To keep a syringe pump from driving a glass plunger onto the end of its barrel, an adjustable stop is fixed anywhere along a hardened, chromed 8 mm guide rod and must hold 280 N along it. The carriage that runs into it has a recess round the rod, 24 mm across and 1.5 mm deep, and carries a plate with a 24 mm hole whose front stands up to 5 mm ahead of the carriage's face during setting; the stop must pass that hole and still be reached by a hex key from the side while it touches the carriage. Every millimetre of its length is lost from the travel, it is wiped with ethanol, and 1,600 are made a year.

A split collar grips at any place without marking the rod. It is turned from 303 stainless bar, which stands the ethanol, then slit and drilled on the mill.

It is 21 mm across and 12 mm long, with an 8.02 mm bore. A 1 mm slit cuts through one side, crosses the bore and stops 2.5 mm short of the far edge, which leaves a hinge.

An M3 screw 7 mm from the axis closes it. At 1.4 N m it pulls about 1,400 / (0.2 × 3) = 2,300 N. Even at a friction of 0.1 on two faces that holds 460 N.

The screw sits 2 mm off the middle. With the collar 1.5 mm deep in the recess, its axis is then 6.5 mm ahead of the carriage, and a 2.5 mm key just clears the plate. The screw head reaches 11.7 mm from the axis, inside the hole.

The model, in CadQuery:

```python
"""Collar."""

import cadquery as cq

COLLAR_D = 21
COLLAR_T = 12
COLLAR_SLIT, COLLAR_SCREW_Y, COLLAR_SEAT, COLLAR_SEAT_D = 1, 7, 3.5, 6
COLLAR_BORE = 8.02
COLLAR_HINGE = 2.5
COLLAR_SCREW_OFF = 2  # away from the carriage, so that the key passes the carriage's plate
CLEAR = {3: 3.4, 4: 4.5, 5: 5.5, 6: 6.6, 8: 9}
CHAMFER = 0.4
COLLAR_SCREW = cq.Workplane("XZ", origin=(COLLAR_SCREW_Y, COLLAR_SEAT, COLLAR_SCREW_OFF))

collar = (
    cq.Workplane("XY", origin=(0, 0, -COLLAR_T / 2))
    .circle(COLLAR_D / 2)
    .extrude(COLLAR_T)
    .edges("%CIRCLE")
    .chamfer(CHAMFER)
    .faces(">Z")
    .workplane()
    .hole(COLLAR_BORE)
    .cut(cq.Workplane("XY").box(COLLAR_D, COLLAR_SLIT, COLLAR_T).translate((COLLAR_HINGE, 0, 0)))
    .cut(COLLAR_SCREW.circle(COLLAR_SEAT_D / 2).extrude(-COLLAR_D))
    .cut(COLLAR_SCREW.circle(CLEAR[3] / 2).extrude(COLLAR_SEAT))
    .cut(COLLAR_SCREW.circle(3 / 2).extrude(COLLAR_D))
)

result = collar
```
